A drive module swivels and slides up and down in a bronze bush. Your part holds that bush in the vehicle's bridge plate. Heights are from the bridge's underside, up positive.

The bridge is 10 mm thick, with a 72.4 mm hole and four M8 threads on an 89 mm circle. The bush is 50 × 60 × 80 mm and reaches from -50 to +30. Its shaft is 50 mm thick. A shoulder on the shaft may strike the bush's lower end with up to 900 N. A disc on top of the shaft, 52 mm in radius, must be stopped at +34 when the module drops.

Above the bridge, rollers leave a space 80 mm across. Below it, a hood with an 88 mm hole rises round your part, to about -25. The wheels push the module along the floor with up to 410 N, 180 mm below the datum. The module is fitted from below. 400 a year.

Bush seat, flange and upper stop all lie round one axis, so I turn the part in one piece from C45 and blacken it. The bush seat is bored in the same chucking as the lower face.

The body is 72 mm thick and 84 mm long, from -50 to +34. It fits the bridge's hole with 0.4 mm and passes the hood's. The seat is 59.94 mm, so the 60 mm bush is pressed in and has 6 mm of wall round it. At the top a 4 mm lip closes the bore to 52 mm. It takes the blow when the shaft's shoulder strikes the bush from below, and its upper face is the stop for the disc.

The flange, 106 mm across and 10 mm thick, lies against the bridge's underside with four 9 mm holes. The push at the floor makes 410 × 0.18 = 74 N m there. With screws 63 mm apart that is about 590 N in each of two, little for M8.

The part in build123d (millimetres):

```python
"""Sleeve. Its lower end is on z = 0, so the bridge's underside is at z = 50.

BRIDGE_Z (the bridge's top), SWIVEL_TOP, SLEEVE_TOP and SLEEVE_Z are heights above the floor.
"""

from math import cos, radians, sin
from build123d import *

BRIDGE_Z = 190
BRIDGE_T = 10
SWIVEL_D = 50
SWIVEL_TOP = 224
FLOAT = 10
SWIVEL_BUSH, SLEEVE_D, SLEEVE_LIP, FLANGE_D, FLANGE_T, SLEEVE_PCD = (SWIVEL_D, 60, 80), 72, 4, 106, 10, 89
SLEEVE_TOP = SWIVEL_TOP - FLOAT
SLEEVE_Z = SLEEVE_TOP - SLEEVE_LIP - SWIVEL_BUSH[2]
CLEAR = {3: 3.4, 4: 4.5, 5: 5.5, 6: 6.6, 8: 9, 10: 11}         # ISO 273 clearance holes
DOWN = (Align.CENTER, Align.CENTER, Align.MAX)


def stepped(*steps, edge=0.5):
    """The (r, z) outline of a turned piece from (diameter, from, to) steps, chamfered at both ends; a negative edge for a bore."""
    line = [(d / 2, z) for d, z0, z1 in steps for z in (z0, z1)]
    (r0, z0), (r1, z1) = line[0], line[-1]
    return [(r0 - edge, z0), (r0, z0 + abs(edge)), *line[1:-1], (r1, z1 - abs(edge)), (r1 - edge, z1)]


SLEEVE_L, FLANGE_Z = SLEEVE_TOP - SLEEVE_Z, BRIDGE_Z - BRIDGE_T - FLANGE_T - SLEEVE_Z
SLEEVE = (stepped((SLEEVE_D, 0, FLANGE_Z), (FLANGE_D, FLANGE_Z, FLANGE_Z + FLANGE_T), (SLEEVE_D, FLANGE_Z + FLANGE_T, SLEEVE_L), edge=1),
          stepped((SWIVEL_BUSH[1] - 0.06, 0, SWIVEL_BUSH[2]), (SWIVEL_D + 2, SWIVEL_BUSH[2], SLEEVE_L), edge=-0.5))


def circle_of(count, pcd, start=45):
    return [(pcd / 2 * cos(radians(start + 360 * k / count)), pcd / 2 * sin(radians(start + 360 * k / count))) for k in range(count)]


def drill(face, spots, d, depth):
    """Holes into the part in hand, from a face's plane."""
    with Locations(face), Locations(*spots):
        Cylinder(d / 2, depth, align=DOWN, mode=Mode.SUBTRACT)


def outline(points, r=0):
    """A polygon whose corners are rounded by r, or by a corner's own third number."""
    with BuildSketch() as shape:
        Polygon(*[p[:2] for p in points], align=None)
        for p in points:
            if radius := (p[2] if len(p) > 2 else r):
                fillet(shape.vertices().sort_by_distance((*p[:2], 0))[0], radius)
    face = shape.sketch.face()
    return face if face.normal_at().Z > 0 else -face


def section(outside, bore=None):
    """Half the section of a round piece, to be revolved about Z."""
    inside = bore or [(0, outside[0][1]), (0, outside[-1][1])]
    return Plane.XZ * outline([*outside, *inside[::-1]])


with BuildPart() as sleeve:
    revolve(section(*SLEEVE), Axis.Z)
    drill(Plane.XY.offset(FLANGE_Z + FLANGE_T), circle_of(4, SLEEVE_PCD), CLEAR[8], FLANGE_T)

result = sleeve.part
```
